For a two-sided lighted mirror: a ring that holds one glass and spreads the lamp's light around it. Two of them meet back to back at the head's mid-plane, z = 0, and the same piece has to serve both sides.

- Glass: 186 mm across, 2 mm thick, 136 g, flat or concave; the front is flat for the outer 3 mm, over which the concave glass thins to 1.2 mm at its edge. At least 160 mm of it must show.
- Metal frame: inner radius 113.7 mm, inner front face at z = 11.9, inside corner radius 1.8 mm. Its lip covers everything outside radius 111.
- Lamps: on a board of 90 mm radius near mid-plane, shining outward.
- Two opposite pivot bushes pass inward at z = 0. Their shanks are 9.8 mm across, and 9.2 mm in z over the barbs.

A wiping hand pushes the glass inward with 50 N. The glass must touch nothing hard but this ring. Damp air, household cleaner; 60,000 a year.

The ring has to glow evenly without showing the lamps, and hold glass safely. Opal polycarbonate does both: it scatters the light and is tough at a thin lip.

It is an angle in section, with walls 2.4 mm thick: a rim 113.4 mm in radius that fits the frame with 0.3 mm of play, and a front band that reaches in to radius 90. The inner edge is a 1.2 mm lip that overlaps the glass by 3 mm, just its flat margin, and leaves 180 mm in sight.

Behind the lip a rib, 1.8 mm thick, surrounds the glass with 1 mm of room. Neutral silicone fills this room and beds the glass. At the concave glass, whose edge is the thinner, a 50 N push spreads over about 2π × 93.5 × 1.2 = 705 mm², or 0.07 MPa, and the soft joint lets plastic and glass expand differently.

Each ring has half of the bush openings, 11 mm across with flats 9.6 mm apart, so the barbs pass. Rim and rib lean for a straight pull from the mould.

The model, in OpenSCAD:

```openscad
// Diffuser. It carries a glass, which is bedded in silicone between the lip and a rib.

$fn = 96;

PIN_BUSH_D = 10;
PIN_BUSH_AF = 8.6;
HEAD_R = 114.3;
SIGHT_R = 90;
HEAD_HALF = 12.5;
FRAME_T = 0.6;
FRAME_CORNER = 2.4;
DIFFUSER_T = 2.4;
DIFFUSER_LIP = 1.2;
DIFFUSER_PLAY = 0.3;
GLASS_ROOM = 1;
RIB_T = 1.8;
RIB_H = 2;
GLASS_R = 93;
DIFFUSER_R = HEAD_R - FRAME_T - DIFFUSER_PLAY;
DIFFUSER_H = HEAD_HALF - FRAME_T;

ARC_STEPS = 8;

function point(corner) = [corner[0], corner[1]];
function unit(v) = v / norm(v);

// Points of the arc that rounds corner p between its neighbours a and b.
function arc(a, p, b, radius) =
    let (
        u = unit(a - p),
        v = unit(b - p),
        angle = acos(u * v),
        centre = p + unit(u + v) * radius / sin(angle / 2),
        start = p + u * radius / tan(angle / 2) - centre,
        from = atan2(start[1], start[0]),
        sweep = -sign(cross(u, v)) * (180 - angle)
    )
    [for (i = [0:ARC_STEPS])
        let (t = from + sweep * i / ARC_STEPS)
        centre + radius * [cos(t), sin(t)]];

// Half section, from corners [r, z] or [r, z, radius].
module section(corners) {
    n = len(corners);
    polygon([
        for (i = [0:n - 1])
            let (corner = corners[i], p = point(corner))
            each len(corner) == 3
                ? arc(point(corners[(i + n - 1) % n]), p, point(corners[(i + 1) % n]), corner[2])
                : [p]
    ]);
}

// Outline of the pin bush's shank; the flats key it to the frame.
module double_d(oversize = 0) {
    intersection() {
        circle(d = PIN_BUSH_D + oversize);
        square([2 * PIN_BUSH_D, PIN_BUSH_AF + oversize], center = true);
    }
}

module bush_seats(oversize = 0) {
    rotate([90, 0, 90])
        linear_extrude(height = 2 * (HEAD_R + 1), center = true)
            double_d(oversize);
}

r = DIFFUSER_R;
under = DIFFUSER_H - DIFFUSER_T;
seat = DIFFUSER_H - DIFFUSER_LIP;
rebate = GLASS_R + GLASS_ROOM;
lean = 0.15;

difference() {
    rotate_extrude($fn = 240)
        section([
            [r, 0],
            [r - lean, DIFFUSER_H, FRAME_CORNER - FRAME_T],
            [SIGHT_R, DIFFUSER_H],
            [SIGHT_R, seat],
            [rebate, seat, 0.5],
            [rebate + lean / 2, under - RIB_H],
            [rebate + RIB_T - lean / 2, under - RIB_H],
            [rebate + RIB_T, under, 0.5],
            [r - DIFFUSER_T - lean, under, 1],
            [r - DIFFUSER_T, 0]
        ]);
    bush_seats(1);
}
```
